- The catch wheel of a safety brake in a robot's wrist. When power fails, a sprung pin rises beside it and stops it.
- Datum: motor axis and the wheel's underside.
- Shaft: 15.01 mm across; the wheel turns on it only when overloaded.
- It is clamped between two friction shims 22 mm across, which let it slip at 0.28 to 0.33 Nm.
- Pin: 28.5 mm from the axis, with a collar 10 mm across. Released, the collar's top is 1.1 mm below the datum; risen, the collar spans 0.6 mm below to 1.4 mm above it.
- A fixed wall stands 26.7 mm from the axis.
- The rod that holds the pin down is 2 mm across, 27.5 mm from the axis. While the brake is released, it reaches down past the wheel's edge to the collar.
- The motor drives the joint through 101:1. The joint may move at most 1.5° before it is caught.
- In a fault the wheel strikes the pin at 3,030 rpm.
- 12,000 a year.

Few arms give the pin time to rise between them; many arms catch sooner. Three arms leave at most 120° of motor travel, which is 1.2° at the joint.

The arms reach 25.8 mm from the axis. They overlap the collar by 2.3 mm, and clear the wall by 0.9 mm and the rod by 0.7 mm. The wheel is 1.2 mm thick, so the risen collar covers its whole edge.

Slipping at 0.33 Nm loads an arm with only about 14 N. The blow at full speed is what counts, so the wheel is kept light and the arms taper from about 5.5 mm at the root to 2 mm at the tip, to be stressed evenly. 4 mm fillets join them to the hub. The blow remains to be tested.

The hub is 22 mm across to match the shims, and its 15.2 mm bore runs free on the shaft. I blank it from C45 and harden it, then phosphate and oil it for steady friction.

CAD program (CadQuery, mm):

```python
"""Small star wheel."""

import math
import cadquery as cq

BEARINGS = {6800: (10, 19, 5), 6802: (15, 24, 5), 6805: (25, 37, 7)}  # bore, outside, width
STAR_T = 1.2
STAR_ARMS, STAR_TIP = 3, 2

bearing = 6802
journal_r = BEARINGS[bearing][0] / 2
star_r, star_arm, star_fillet, shim_d = 25.8, (5.5, 4.2), 4, 22


def star_wheel(thickness):
    """Its arms swell so that they are stressed evenly along their length when one strikes the pin."""
    hub, (root, middle) = shim_d / 2, star_arm
    side = [(hub - 2, root / 2), ((hub - 2 + star_r) / 2, middle / 2), (star_r, STAR_TIP / 2)]
    other = [(x, -y) for x, y in side]
    arm = (
        cq.Workplane("XY")
        .moveTo(*side[0])
        .threePointArc(side[1], side[2])
        .lineTo(*other[2])
        .threePointArc(other[1], other[0])
        .close()
        .extrude(thickness)
        .edges("|Z and >X")
        .fillet(0.6)
    )
    wheel = cq.Workplane("XY").circle(hub).extrude(thickness)
    for k in range(STAR_ARMS):
        wheel = wheel.union(arm.rotate((0, 0, 0), (0, 0, 1), (k + 0.5) * 360 / STAR_ARMS))
    wheel = (
        wheel.edges("|Z")
        .filter(lambda e: abs(math.hypot(e.Center().x, e.Center().y) - hub) < 0.01 and abs(e.Center().y) > 0.01)
        .fillet(star_fillet)
    )
    return wheel.cut(cq.Workplane("XY").circle(journal_r + 0.1).extrude(thickness))


thickness = STAR_T

result = star_wheel(thickness)
```
